At the inner end of a robot's traverse beam, a 150 mm square steel tube, this part holds the end bumper, takes the pull of two belt-tensioning screws and gives an earth lead its connection. From the middle of the tube's underside, the bumper's M8 stud is at z = 212 mm, the M8 tensioning screws pass at y = -10 and 14 mm, z = 177.5 mm, and the earth lead ends in an M4 lug beneath the tube near y = -45 mm. A runaway carriage of 74 kg at 1.8 m/s brings 120 J, about 12 kN at its peak if the bumper gives 20 mm; 400 a year are wanted.

The bumper sits 62 mm above the tube, so the plate is a short cantilever there. At the tube's top edge the moment is 12,000 × 0.062 = 744 N·m. A 12 mm plate, 148 mm wide, sees 209 MPa, under the 235 MPa yield point of this mild steel; 10 mm would reach 302 MPa.

The plate is laser-cut and welded over the tube's end. It is 1 mm narrower than the tube on each side, which leaves an edge for the weld, and its upper corners are cut off at 30 mm.

The bumper's M8 thread goes right through. The tensioning screws get 9 mm clearance holes, so their heads pull against the outer face. The plate reaches 15 mm below the tube to make room for the tapped M4 earth point, clear of the tube's wall.

The part in build123d (millimetres):

```python
"""End plate."""

from build123d import *

X = Vector(1, 0, 0)
Y = Vector(0, 1, 0)
CUT = Mode.SUBTRACT
UP_FROM = (Align.CENTER, Align.CENTER, Align.MIN)
CLEAR = {3: 3.4, 4: 4.5, 5: 5.5, 6: 6.6, 8: 9, 10: 11, 12: 13.5, 16: 18}
BEAM_SIZE = 150
END_PLATE_T, END_PLATE_W, END_PLATE_Z, END_BUFFER_Z = 12, 148, (-15, 234), 212
TRAVERSE_BELT_Y = 2
ANCHOR_T = 17.5
JACK_Y = (-12, 12)
JACK_Z = 10
FRAME_EARTH = (-45, -7)  # on the end plate


def outline(plane, corners):
    """A sketch through corners (u, v) or (u, v, radius)."""
    with BuildSketch() as sketch:
        Polygon(*[corner[:2] for corner in corners], align=None)
        for corner in corners:
            if len(corner) > 2:
                fillet(sketch.vertices().sort_by_distance((*corner[:2], 0))[0], corner[2])
    return plane * sketch.sketch


def prism(axis, span, corners, mode=Mode.ADD):
    """An outline across the axis, extruded between two values on it."""
    plane = Plane.YZ if axis is X else Plane.XZ if axis is Y else Plane.XY
    extrude(Pos(axis * span[0]) * outline(plane, corners), amount=span[1] - span[0], dir=axis, mode=mode)


def spots(axis, level, pattern):
    """A pattern across the axis, as points at that level."""
    return [Vector(level, u, v) if axis is X else Vector(u, level, v) if axis is Y else Vector(u, v, level) for u, v in pattern]


def holes(points, way, diameter, depth):
    with Locations(*[Plane(point, z_dir=way) for point in points]):
        Cylinder(diameter / 2, depth, align=UP_FROM, mode=CUT)


low, top = END_PLATE_Z
half = END_PLATE_W / 2
with BuildPart() as plate:
    prism(X, (0, END_PLATE_T), [(-half, low, 6), (half, low, 6), (half, top - 30, 6), (half - 30, top, 6), (30 - half, top, 6), (-half, top - 30, 6)])
    holes([(0, 0, END_BUFFER_Z)], X, 8, END_PLATE_T)
    holes(spots(X, 0, [FRAME_EARTH]), X, 4, END_PLATE_T)
    holes([(0, TRAVERSE_BELT_Y + y, BEAM_SIZE + ANCHOR_T + JACK_Z) for y in JACK_Y], X, CLEAR[8], END_PLATE_T)

result = plate.part
```
